This is the floor of a small quadcopter. Everything else is screwed to it or stands on it. Positions are in mm from the craft's centre, x forward, y to either side.

1. Four arms, 5 mm thick, lie on it. M3 screws pass at (51.75, ±18), (40.5, ±26), (3.5, ±26) and (-7.75, ±18).
2. A centre piece between the arms: M3 at (37.25, ±15.25) and (6.75, ±15.25).
3. Nose cheeks: M3 at (92, ±13.75) and (112.5, ±13.75). Tail posts: M3 at (-60.7, ±9.7).
4. Video transmitter, 18 g: M2 at (-24.75, ±12.75) and (-50.25, ±12.75).
5. Each rotor lifts with up to 17.5 N at (±70, ±94).
6. Live boards and soldered leads lie close above, so it must not conduct.
7. It must be light and cheap; crashes will use up spares.
8. 2,000 a year.

One flat sheet can reach all 22 screws, so the plate is routed from phenolic laminate. It insulates, costs little and needs no tooling. Aluminium sheet would be stiffer, but could short a loose lead.

The sheet is 2.5 mm thick. Bending stiffness goes with the cube, so it is nearly twice as stiff as 2 mm, which helps a plate 183 mm long that carries a nose and a tail. It is widest, 61 mm, where the outer arm screws sit, and narrows between and beyond the arms to save mass.

Three windows on the centreline lighten it further. None lies under an arm's root, where the rotor's lift levers the arm against the plate. Holes are 3.3 mm for M3 and 2.4 for M2, so that pieces bolted at both ends still find their screws. Corners have a 1.5 mm radius, which a 3 mm cutter can follow.

The model, in build123d:

```python
"""Bottom plate."""

from build123d import *

BOTTOM_T = 2.5
M2_HOLE = 2.4
M3_HOLE = 3.3
PLATE_R = 1.5
STACK_X, STACK_PITCH = 22, 30.5
POST_DX, POST_Y = 29.75, 18
ROOT_DX, ROOT_Y = 18.5, 26
TAIL_POST = (-60.7, 9.7)
VTX_X = -37.5
VTX_PITCH = 25.5
CHEEK_Y, CHEEK_T = 11, 5.5
CHEEK_SCREW_Y = CHEEK_Y + CHEEK_T / 2
CHEEK_FOOT_X = (92, 112.5)


def pairs(points):
    """Each point, and its twin on the right side."""
    return [(x, side * y) for x, y in points for side in (1, -1)]


def square(x, pitch):
    return pairs([(x + pitch / 2, pitch / 2), (x - pitch / 2, pitch / 2)])


POSTS = pairs([(STACK_X + POST_DX, POST_Y), (STACK_X - POST_DX, POST_Y)])
ROOT_SCREWS = pairs([(STACK_X + ROOT_DX, ROOT_Y), (STACK_X - ROOT_DX, ROOT_Y)])
STACK_SCREWS = square(STACK_X, STACK_PITCH)
VTX_SCREWS = square(VTX_X, VTX_PITCH)
TAIL_POSTS = pairs([TAIL_POST])
CHEEK_SCREWS = pairs([(x, CHEEK_SCREW_Y) for x in CHEEK_FOOT_X[:1]])
CHIN_SCREWS = pairs([(x, CHEEK_SCREW_Y) for x in CHEEK_FOOT_X[1:]])
BOTTOM_HALF = [(117, 3), (113.5, 6), (113.5, 8), (117, 10.5), (116.2, 15), (113, 17.5), (91, 17.5), (89, 16.4), (66, 16.4), (58, 22), (50, 25), (43, 30.5), (37, 30.5), (33, 22),
               (11, 22), (7, 30.5), (1, 30.5), (-6, 25), (-14, 22), (-20, 16.5), (-56, 16.5), (-61, 14.2), (-66, 13), (-66, 6), (-62, 3)]
BOTTOM_WINDOWS = [[(62, 0), (67, 7), (79, 7), (84, 0)], [(-25, 0), (-30, 8), (-45, 8), (-50, 0)], [(30, 0), (26, 6), (18, 6), (14, 0)]]


def whole(half):
    """A symmetric outline from its left half."""
    return half + [(x, -y) for x, y in reversed(half) if y]


def shape(points, radius=0):
    """A face through the points, with its corners rounded."""
    if sum(a[0] * b[1] - a[1] * b[0] for a, b in zip(points, points[1:] + points[:1])) < 0:
        points = points[::-1]
    face = Face(Wire.make_polygon(points))
    return face.fillet_2d(radius, face.vertices()) if radius else face


def sunk(points, z):
    """Locations of holes that open at the height z."""
    return Locations(*[(x, y, z) for x, y in points])


with BuildPart() as part:
    extrude(shape(whole(BOTTOM_HALF), PLATE_R), BOTTOM_T)
    for window in BOTTOM_WINDOWS:
        extrude(shape(whole(window), PLATE_R), BOTTOM_T, mode=Mode.SUBTRACT)
    with sunk(POSTS + ROOT_SCREWS + STACK_SCREWS + TAIL_POSTS + CHEEK_SCREWS + CHIN_SCREWS, BOTTOM_T):
        Hole(M3_HOLE / 2)
    with sunk(VTX_SCREWS, BOTTOM_T):
        Hole(M2_HOLE / 2)

result = part.part
```
